This housing carries a gear pinion under a robot's gearbox, and the motor that drives it. Datum: the pinion's axis, where it crosses the gearbox's seat; plus is into the gearbox.

- Gearbox: 44 mm locating bore, oil behind it down to a floor at +21. The ring gear that the pinion drives comes down to +38 over this bore. Room at its seat: x -66 to 48, y -70 to 36.
- Pinion: two ball bearings 12 x 32 x 10, front face at +6, on a 0.5 mm shim; a needle bearing 20 x 26 x 16 from +19; teeth from +41. A ring nut M36x1.5, 8.5 high, clamps the pair from behind.
- Motor plate: seats at -42 on flange sealant, spigot 34 x 2.5 at y -26, four M5 on a 70 circle round it, two M4 at x ±21.5, y 9.
- Spur gears, 34 mm on the pinion and 22 mm on the motor, reach 14 mm in from the plate; the motor's nut lies on a 15 mm washer, and the shaft's end reaches 22.

Pinion thrust: 3.2 kN. A sheet guard screws to the -x side. The oil drains here. 200 a year.

The bearing seats and the motor's spigot must keep their distance, so one block holds them all. I mill it from 6061 from both ends: 90 x 92 x 42 mm, with a round nose that stands up 36 mm and stops 5 mm short of the pinion's teeth and 2 mm short of the ring gear.

The nose, 43.96 mm across, locates in the gearbox, and an O-ring in it holds the oil. Inside, the bores shrink step by step from the motor's side: 38 mm for the spur wheel, the M36 thread, 32 mm for the ball bearings, 26 mm for the needles. The pinion goes in from that side and the nut closes it. Under the O-ring groove 4.4 mm of wall is left over the bearing seat.

The motor's pocket lies 26 mm beside and runs into the wheel's, so that the gears meet. A 12 mm drilling in its floor gives the nut room. Four counterbored M6 screws hold the block. The drain is M8x1 in one side, and the guard gets three M4 threads.

The nose opens 15 mm above the gearbox's floor, and through that mouth alone the drain would leave as much oil standing. So a 4 mm hole goes through the nose's +x side, drilled at 45° from +23 on the outside down to +14 in the bore. Outside, its lower edge lies at +20, just below the floor; inside, it comes out under the needle bearing and stays 1.5 mm clear of it.

CAD program (build123d, mm):

```python
"""J4 pinion housing. The brief's datum lies at x -130, y -31, z 144 here; the axes point the same way, with +z into the gearbox."""

import math
from typing import NamedTuple
from build123d import *

class Holes(NamedTuple):
    """Like holes in the face that looks toward way and lies at level; at gives their other two coordinates."""
    kind: str  # tap, clear, countersunk, ream or drill
    size: float
    way: str
    level: float
    at: list
    depth: float
    through: bool = False
    sink: float = 0  # depth of the counterbore
    pitch: float = 0  # of a fine thread
    frame: Location = Location()


class Bore(NamedTuple):
    """A stepped bore: (diameter, depth from the mouth) for each step. Diameters in fits are seats with a lead-in."""
    way: str
    level: float
    at: tuple
    steps: list
    fits: tuple = ()
    cored: bool = False
    lead_in: bool = True


class Flat(NamedTuple):
    """A milled face at level: all that stands up to high above it, within a rounded rectangle, is cut away."""
    way: str
    level: float
    at: tuple
    size: tuple
    corner: float = 10
    high: float = 4


class Groove(NamedTuple):
    """An O-ring's groove in a face, round a land of the diameter inside."""
    way: str
    level: float
    at: tuple
    inside: float
    wide: float
    deep: float


class Turned(NamedTuple):
    """A round piece from z = start upward. A step is (diameter, its upper end), a cone (lower, upper diameter, end)."""
    start: float
    outside: list
    inside: list = []
    edge: float = 0.5


class Gear(NamedTuple):
    module: float
    teeth: int
    face: tuple
    blank: Turned
    key: float = 0


class Motor(NamedTuple):
    """A servo motor: flange face on z = 0, shaft along +z."""
    side: float
    flange: float
    pilot: tuple  # diameter, height
    circle: float
    screw: float
    lengths: tuple  # stator, brake, encoder
    shaft: tuple  # diameter, from, to
    key: tuple  # width, length
    nut: float
    sockets: tuple  # power, then encoder: (mouth, way out, diameter)


def polar(r, degrees, centre=(0, 0)):
    return centre[0] + r * math.cos(math.radians(degrees)), centre[1] + r * math.sin(math.radians(degrees))


def circle(d, count, first=0, centre=(0, 0)):
    return [polar(d / 2, first + 360 * k / count, centre) for k in range(count)]


def grid(us, vs):
    return [(u, v) for u in us for v in vs]


PITCH = {3: 0.5, 4: 0.7, 5: 0.8, 6: 1, 8: 1.25, 10: 1.5, 12: 1.75, 14: 2, 16: 2}
CLEAR = {3: 3.4, 4: 4.5, 5: 5.5, 6: 6.6, 8: 9, 10: 11, 12: 13.5, 14: 15.5, 16: 18}
COUNTERBORE = {3: 6.5, 4: 8, 5: 10, 6: 11, 8: 15, 10: 18, 12: 20, 14: 24}
COUNTERSINK = 2.24  # ISO 10642, in diameters
DRILL_POINT = 0.3  # in diameters
REAM_STOCK = (0.2, 0.5)  # to 13 mm, and over
CAP_GROOVE = (3.2, 2.65)
WAYS = {"+X": (1, 0, 0), "-X": (-1, 0, 0), "+Y": (0, 1, 0), "-Y": (0, -1, 0), "+Z": (0, 0, 1), "-Z": (0, 0, -1)}
LEAD_IN = 0.5
SLIP = 0.04
EASY = 0.02
SHIM = 0.5
WRIST_MOTOR = Motor(60, 6, (50, 3), 70, 5, (68, 26, 20), (9, 8, 20), (3, 8), 5,
                    (((11, 0, -120), (0, 0, -1), 18), ((-11, 0, -120), (0, 0, -1), 15)))
PLATE = 6.35
SPUR_PINION = Gear(1, 20, (8, 20), Turned(8, [(22, 20)], [(9.01, 20)], 0.3), 3)  # it slides on by hand, and a nut clamps it on the shaft's shoulder
SPUR_WHEEL = Gear(1, 32, (3, 13), Turned(3, [(34, 13)], [(10.01, 13)], 0.3), 3)
SPUR_GAP = SPUR_PINION.module * (SPUR_PINION.teeth + SPUR_WHEEL.teeth) / 2
SPUR_POCKET = 16
WHEEL_POCKET_D = 38
PLATE_SPIGOT_D = 34
PINION_BEARING, SHAFT_BEARING = (12, 32, 10), (12, 37, 12)  # the second is not in this housing
PAIR = 2 * PINION_BEARING[2]
NEEDLE_BEARING, NEEDLE_AT = (20, 26, 16), 13  # HK 2016, so far ahead of the pair; the teeth pass through it
SHAFT_SEAT, PINION_SEAT = SHAFT_BEARING[1] + EASY, PINION_BEARING[1]
ROLL_DEPTH = 48
RING_NUT_D = 36
RING_NUT_PITCH = 1.5
RING_NUT_HIGH = 8.5
HYPOID_OFFSET = 31
SMALL_SCREWS = circle(WRIST_MOTOR.circle, 4, 45)
PLATE_HOLES = Holes("clear", 4, "-Z", 0, grid([35], (-21.5, 21.5)), PLATE, True)


def pinion_seat(way, level, shaft, deep, spacer=0):
    """One line of bores: the spur wheel's pocket, the ring nut's thread, the seats of the pair and the needle bearing, and the way for the pinion. This housing has no spacer."""
    thread = deep - PAIR - spacer - RING_NUT_HIGH - 1
    rear = [(WHEEL_POCKET_D, SPUR_POCKET), (SHAFT_SEAT, thread)] if spacer else [(WHEEL_POCKET_D, thread)]
    _, cup, wide = NEEDLE_BEARING
    front = [(PINION_SEAT, deep + SHIM), (cup, deep + NEEDLE_AT + wide + 2), (cup - 0.5, deep + 46)]
    return [Bore(way, level, shaft, [*rear, (RING_NUT_D - RING_NUT_PITCH, deep - PAIR + (-4 if spacer else 2)), *front], (SHAFT_SEAT, PINION_SEAT, cup), lead_in=False),
            Holes("tap", RING_NUT_D, way, level - thread * sum(WAYS[way]), [shaft], RING_NUT_HIGH + 1.5, True, pitch=RING_NUT_PITCH)]


def motor_seat(way, level, motor, shaft):
    """The pocket that takes the motor plate's spigot, the room for the pinion's nut, and the threads for motor and plate."""
    toward = math.copysign(1, shaft[1] - motor[1])
    return [Bore(way, level, motor, [(PLATE_SPIGOT_D, 4), (26, SPUR_POCKET)], (PLATE_SPIGOT_D,)),
            Holes("drill", 12, way, level - SPUR_POCKET * sum(WAYS[way]), [motor], 6),
            *[Holes("tap", d, way, level, [(motor[0] + v, motor[1] + toward * u) for u, v in at], deep) for d, at, deep in ((5, SMALL_SCREWS, 15), (4, PLATE_HOLES.at, 11))]]


J4_PINION_AT = (-130, -HYPOID_OFFSET)
J4_MOTOR_AT = (J4_PINION_AT[0], J4_PINION_AT[1] - SPUR_GAP)
BLOCK, BLOCK_Z, BLOCK_TOP, NOSE_D, NOSE_TOP = (-175, -85, -92, 0), 102, 144, 44, 180
BLOCK_SCREWS = grid((J4_PINION_AT[0] - 37, J4_PINION_AT[0] + 37), (-47, -10))
BOX_SCREWS = [(-82, 110), (-82, 133), (-60, 110)]
DRAIN_AT = (-136, 111)
NOSE_DRAIN = Pos(J4_PINION_AT[0] + 25, J4_PINION_AT[1], BLOCK_TOP + 26) * Rot(0, -45, 0)  # the drill starts 3 outside the nose and slants down into its bore
NOSE_RING = 150
BLOCK_HOLES = Holes("clear", 6, "-Z", BLOCK_Z, BLOCK_SCREWS, BLOCK_TOP - BLOCK_Z, True, 7)
ROLL_SEAT = pinion_seat("-Z", BLOCK_Z, J4_PINION_AT, ROLL_DEPTH)
BLOCK_CUTS = [
    *motor_seat("-Z", BLOCK_Z, J4_MOTOR_AT, J4_PINION_AT),
    BLOCK_HOLES,
    Holes("tap", 4, "-X", BLOCK[0], BOX_SCREWS, 10),
    Holes("tap", 8, "-Y", BLOCK[2], [DRAIN_AT], 10, pitch=1),
    Holes("drill", 5, "-Y", BLOCK[2], [DRAIN_AT], 28, True),
    Holes("drill", 4, "+X", 0, [(0, 0)], 20, True, frame=NOSE_DRAIN),  # lets out the oil that stands round the nose, under the needle bearing
]


def mouth(way, level, at):
    """The plane on a face that looks toward way; its x runs along the first of the other two axes."""
    k = "XYZ".index(way[1])
    return Plane((*at[:k], level, *at[k:]), (0, 1, 0) if way[1] == "X" else (1, 0, 0), WAYS[way])


def rounded(points):
    """A closed outline through (u, v) or (u, v, corner radius)."""
    corners = []
    for k, point in enumerate(points):
        here, back, ahead = (Vector(*p[:2]) for p in (point, points[k - 1], points[(k + 1) % len(points)]))
        a, b = (back - here).normalized(), (ahead - here).normalized()
        r, half = point[2] if len(point) > 2 else 0, math.acos(a.dot(b)) / 2
        reach = r / math.tan(half)
        corners.append((here + a * reach, here + (a + b).normalized() * (r / math.sin(half) - r), here + b * reach, r))
    edges = []
    for k, (start, middle, end, r) in enumerate(corners):
        edges.append(Edge.make_line(corners[k - 1][2], start))
        if r:
            edges.append(Edge.make_three_point_arc(start, middle, end))
    return Wire(edges)


def inset(points, by):
    """The same outline, by further in."""
    area = sum(p[0] * q[1] - q[0] * p[1] for p, q in zip(points, points[1:] + points[:1]))
    out = []
    for k, point in enumerate(points):
        here, back, ahead = (Vector(*p[:2]) for p in (point, points[k - 1], points[(k + 1) % len(points)]))
        a, b = (here - back).normalized(), (ahead - here).normalized()
        turn = a.cross(b).Z * math.copysign(1, area)
        moved = here + (b - a) * (by / turn)
        out.append((moved.X, moved.Y, max(point[2] - by * math.copysign(1, turn), 0.5) if len(point) > 2 and point[2] else 0))
    return out


def box_outline(u0, u1, v0, v1, r=0):
    return [(u0, v0, r), (u1, v0, r), (u1, v1, r), (u0, v1, r)]


def prism(plane, points, amount, draft=0, mode=Mode.ADD):
    """An outline drawn out along the plane's normal; with draft it narrows on the way."""
    if draft:
        far = inset(points, abs(amount) * math.tan(math.radians(draft)))
        loft([plane * Face(rounded(points)), plane.offset(amount) * Face(rounded(far))], ruled=True, mode=mode)
    else:
        extrude(plane * Face(rounded(points)), amount, dir=plane.z_dir, mode=mode)


def block(x0, x1, y0, y1, z0, z1, r=0, mode=Mode.ADD):
    prism(Plane.XY.offset(z0), box_outline(x0, x1, y0, y1, r), z1 - z0, mode=mode)


def spin(points, plane=Plane.XY, mode=Mode.ADD):
    """A section (radius, height) revolved about the plane's normal."""
    revolve(plane * (Plane.XZ * Face(rounded(points))), Axis(plane.origin, plane.z_dir), mode=mode)


def flank(shape, inside=False):
    """The outside or inside of a round piece as (radius, z) from the bottom up, with its edges chamfered."""
    steps = (shape.inside or [(0, shape.outside[-1][-1])]) if inside else shape.outside
    out, low, sign = [], shape.start, -1 if inside else 1
    for k, step in enumerate(steps):
        r0, r1, high = step[0] / 2, step[-2] / 2, step[-1]
        below = sign * (r0 - steps[k - 1][-2] / 2) if k else math.inf
        above = sign * (r1 - steps[k + 1][0] / 2) if k + 1 < len(steps) else math.inf
        c = shape.edge if r0 == r1 and (r0 >= 4 or not inside) else math.inf
        least = max(c, 100) if inside and r0 < 12 else c  # a drilled bore has a chamfer only at its mouth
        out += [(r0 - sign * c, low), (r0, low + c)] if below > least else [(r0, low)]
        out += [(r1, high - c), (r1 - sign * c, high)] if above > least else [(r1, high)]
        low = high
    return [p for k, p in enumerate(out) if not k or p != out[k - 1]]


def turn(shape, plane=Plane.XY):
    spin(flank(shape) + flank(shape, True)[::-1], plane)


def hole_section(h):
    """Half a hole as (radius, depth), from its mouth down."""
    r = (CLEAR[h.size] if h.kind in ("clear", "countersunk") else h.size) / 2
    points = [(r, 0), (r, h.depth)]
    if h.sink:
        points[:1] = [(COUNTERBORE[h.size] / 2, 0), (COUNTERBORE[h.size] / 2, h.sink), (r, h.sink)]
    if h.kind == "countersunk":
        points[:1] = [(COUNTERSINK * h.size / 2, 0), (r, COUNTERSINK * h.size / 2 - r)]
    if h.kind == "tap" and not h.through:
        pitch = h.pitch or PITCH[h.size]
        core, deep = h.size - pitch, h.depth + 2 * pitch
        return points + [(core / 2, h.depth), (core / 2, deep), (0, deep + DRILL_POINT * core * (core < 25))]
    if h.kind == "ream":
        core = h.size - REAM_STOCK[h.size > 13]
        return points + [(core / 2, h.depth), (0, h.depth + DRILL_POINT * core)]
    return points + [(0, h.depth + 2 * DRILL_POINT * r * (not h.through))]


def led_in(b, d):
    """A seat has a lead-in, unless it follows one of nearly its own size."""
    return b.lead_in and d in b.fits and not any(0 < wider - d < 2 * LEAD_IN for wider, _ in b.steps)


def bore_section(b, stock=0):
    """Half a bore as (radius, depth); with stock, the core that leaves so much on it."""
    points, top = [], -2 * stock
    for d, deep in b.steps:
        r = d / 2 - stock
        points += [(r + LEAD_IN, top), (r, top + LEAD_IN)] if led_in(b, d) and not stock else [(r, top)]
        top = deep - stock
        points.append((r, top))
    return points + [(0, top)]


def sink(plane, section, mode=Mode.SUBTRACT):
    spin([(0, -section[0][1])] + [(r, -deep) for r, deep in section], plane, mode)


def machine(*cuts):
    """Mills the faces, and bores, drills and taps the holes, of the piece that is being built."""
    for cut in cuts:
        if isinstance(cut, Holes):
            with BuildPart(mode=Mode.PRIVATE) as tool:
                sink(Plane.XY, hole_section(cut), Mode.ADD)
            add([cut.frame * mouth(cut.way, cut.level, at).location * tool.part.solid() for at in cut.at], mode=Mode.SUBTRACT)
            continue
        plane = mouth(cut.way, cut.level, cut.at)
        if isinstance(cut, Flat):
            with BuildSketch(plane) as area:
                if max(cut.size) == 2 * cut.corner:
                    Circle(cut.corner)
                elif min(cut.size) == 2 * cut.corner:
                    SlotOverall(max(cut.size), min(cut.size), rotation=90 * (cut.size[1] > cut.size[0]))
                else:
                    RectangleRounded(*cut.size, cut.corner)
            extrude(area.sketch, cut.high, mode=Mode.SUBTRACT)
        elif isinstance(cut, Groove):
            spin(box_outline(cut.inside / 2, cut.inside / 2 + cut.wide, -cut.deep, 0), plane, Mode.SUBTRACT)
        else:
            sink(plane, bore_section(cut))


with BuildPart() as housing:
    block(*BLOCK, BLOCK_Z, BLOCK_TOP, 4)
    turn(Turned(BLOCK_TOP - 1, [(NOSE_D - SLIP, NOSE_TOP)]), mouth("+Z", 0, J4_PINION_AT))
    deep, wide = CAP_GROOVE
    spin(box_outline((NOSE_D - deep) / 2, NOSE_D / 2 + 1, NOSE_RING - wide / 2, NOSE_RING + wide / 2), mouth("+Z", 0, J4_PINION_AT), Mode.SUBTRACT)
    machine(*ROLL_SEAT, *BLOCK_CUTS)

result = housing.part
```
